This closes the slanted corner between the side and the nose of a driverless port vehicle. Work in the plane of the corner: u runs forward from the outer edge of the 8 mm side plate, z up from the ground. The plane turns 20° inward from the side plate.

The end deck's top is at z = 1,690, and there the corner ends at u = 437. The nose panel comes in from the front and meets the plane along a line from u = 455 at z = 1,320 to u = 535 at z = 775; it needs an edge to be welded against. A bumper passes below, its top at z = 620. People must be able to hit an emergency stop button at u = 300, z = 1,300, which mounts in a standard 22 mm panel hole. It sees rain, salt and the odd knock. 160 a year, fitted left and right.

A flat corner needs no bend, so this is one laser-cut blank of 5 mm S355, welded in. Being flat, it also turns over to serve the other side.

The rear edge starts at u = 1.8, so that the inner edge of the slanted plate butts against the side plate. Along the nose panel the front edge runs 10 mm past the meeting line, to u = 545 at z = 775 and 465 at z = 1,320. The panel's cut edge then lands on solid plate and leaves a ledge for the fillet weld. Above that the edge runs straight to u = 437 at the deck.

The lower edge begins at z = 665, 45 mm above the bumper, and rises toward the front. The button gets a 22.3 mm hole, cut in the same pass.

The model, in OpenSCAD:

```openscad
// Corner plate.

$fn = 96;

half_w = 1490;  // half the width over the side plates
skin = 5;
ledge_z = 1690;
side_y = 6810;
notch_z = 665;
corner = [1340, 7220];
visor_top = [750, 7450, 1590];
visor_lip = [490, 7595, 1280];
wing_zs = [1320, 775];  // where the visor's wing meets the corner plate
stop_button = [300, 1300];  // along the corner plate, height
stop_button_d = 22.3;

corner_run = corner - [half_w, side_y];
corner_length = norm(corner_run);
corner_way = [corner_run.x, corner_run.y, 0] / corner_length;
wing_normal = cross(visor_lip - visor_top, [1300, 7315, wing_zs[1]] - visor_top);

// Where the visor's wing meets the corner plate at this height, along the plate.
function wing_tip(z) =
    ((visor_top - [half_w, side_y, z]) * wing_normal) / (corner_way * wing_normal);

corner_start = skin * abs(corner_way.x / corner_way.y);  // its inner edge butts against the side plate

module outline() {
    polygon([
        [corner_start, notch_z],
        [wing_tip(wing_zs[1]) + 2 * skin, wing_zs[1]],
        [wing_tip(wing_zs[0]) + 2 * skin, wing_zs[0]],
        [corner_length, ledge_z],
        [corner_start, ledge_z]
    ]);
}

// a sketch in y and z
rotate([90, 0, 90])
    linear_extrude(height = skin, center = true)
        difference() {
            outline();
            translate(stop_button) circle(d = stop_button_d);
        }
```
